Inside a robot's wrist, an intermediate gear carries drive from a motor's pinion to the wheel on a reducer's input. All three axes lie in one line.

- Pinion: 21 teeth. Wheel: 46 teeth. Both module 2, 20° pressure angle, 16 mm wide and level with each other. Their teeth are each cut 0.08 mm thin for backlash.
- From the wheel's axis to the pinion's: 215 mm. The intermediate gear's fixed axle is 120 mm from the wheel's axis.
- The axle holds a 6203 bearing (17 × 40 × 12 mm), which starts 1 mm above the lower edge of the neighbouring teeth.
- The housing leaves 83 mm of radius round the axle.
- Pinion torque: 19 N m at peak, both ways. The intermediate gear turns at up to 1,700 rpm, in grease.
- Annual quantity: 400.

The distances fix the tooth count. At module 2, 46 + 2N + 21 = 215 gives N = 74, and the tip circle of 152 mm fits the housing.

Tooth force is 19 / 0.021 = 905 N. Since pinion and wheel sit on opposite sides, both forces push the gear the same way, and its bearing carries about 1,810 N. Each tooth is also bent in both directions every turn. I use 16MnCr5, case-hardened for wear.

The gear is a plain disc, 16 mm thick like its neighbours, turned and hobbed. The bearing presses into a 39.98 mm seat, ground after hardening. The seat is 13 mm deep: 1 mm of offset plus the bearing's 12 mm. Beyond it the bore narrows to 34 mm, leaving a 3 mm shoulder that keeps the gear at the right height.

Hardening distorts teeth, so the flanks are honed last. Each tooth is 0.08 mm thin, which gives 0.16 mm of backlash in either mesh.

CAD program (build123d, mm):

```python
"""J5 idler."""

import math
from typing import NamedTuple
from build123d import *

BEARING_GRIP = 0.02


def top(z, x=0, y=0):
    return Plane((x, y, z), x_dir=(1, 0, 0), z_dir=(0, 0, 1))


def polar(radius, angle, centre=(0, 0)):
    return centre[0] + radius * math.cos(math.radians(angle)), centre[1] + radius * math.sin(math.radians(angle))


def outline(*corners):
    """A flat face through corners (u, v) or (u, v, radius)."""
    with BuildSketch() as sketch:
        with BuildLine():
            Polyline([corner[:2] for corner in corners], close=True)
        make_face()
        for u, v, *radius in corners:
            if radius:
                fillet(sketch.vertices().sort_by_distance((u, v, 0))[0], radius[0])
    return sketch.sketch


def turned(face, corners, mode=Mode.ADD):
    """Revolves an outline of (radius, height) about the normal of a face."""
    revolve(Plane(face.origin, x_dir=face.x_dir, z_dir=-face.y_dir) * outline(*corners), Axis(face.origin, face.z_dir), mode=mode)


class Gear(NamedTuple):
    module: float
    teeth: int
    start: float
    end: float

    @property
    def radius(self):
        return self.module * self.teeth / 2


PRESSURE_ANGLE, BACKLASH = 20, 0.08  # comes off each tooth
J5_IDLER = Gear(2, 74, 0, 16)
IDLER_BEARING = (17, 40, 12)


def cut_teeth(gear):
    """Hobs involute teeth; the middle of one lies on +x."""
    pressure = math.radians(PRESSURE_ANGLE)
    base, root, beyond = gear.radius * math.cos(pressure), gear.radius - 1.25 * gear.module, gear.radius + 1.1 * gear.module
    half_tooth = (math.pi * gear.module / 2 - BACKLASH) / (2 * gear.radius) + math.tan(pressure) - pressure

    def flank(radius):
        roll = math.acos(min(base / radius, 1))
        return polar(radius, math.degrees(math.pi / gear.teeth - half_tooth + math.tan(roll) - roll))

    start = max(base, root)
    side = [flank(start + (beyond - start) * (k / 6) ** 1.5) for k in range(7)]
    with BuildSketch() as gap:
        with BuildLine():
            Spline(*side)
            if root < start:
                Line(flank(root), side[0])
            mirror(about=Plane.XZ)
            ThreePointArc(flank(root), (root, 0), (flank(root)[0], -flank(root)[1]))
            Line(side[-1], (side[-1][0], -side[-1][1]))
        make_face()
    with BuildSketch(top(gear.start)) as gaps:
        with PolarLocations(0, gear.teeth, 180 / gear.teeth):
            add(gap.sketch)
    extrude(gaps.sketch, gear.end - gear.start, mode=Mode.SUBTRACT)


def rim(gear):
    tip = gear.radius + gear.module
    return (tip - 0.5, gear.start), (tip, gear.start + 0.5), (tip, gear.end - 0.5), (tip - 0.5, gear.end)


IDLER_BORE, IDLER_SEAT = IDLER_BEARING[1] - BEARING_GRIP, IDLER_BEARING[2] + 1
IDLER_SECTION = ((IDLER_BORE / 2 + 0.5, 0), *rim(J5_IDLER), (17, J5_IDLER.end), (17, IDLER_SEAT), (IDLER_BORE / 2, IDLER_SEAT), (IDLER_BORE / 2, 0.5))

with BuildPart() as idler:
    turned(Plane.XY, IDLER_SECTION)
    cut_teeth(J5_IDLER)

result = idler.part
```
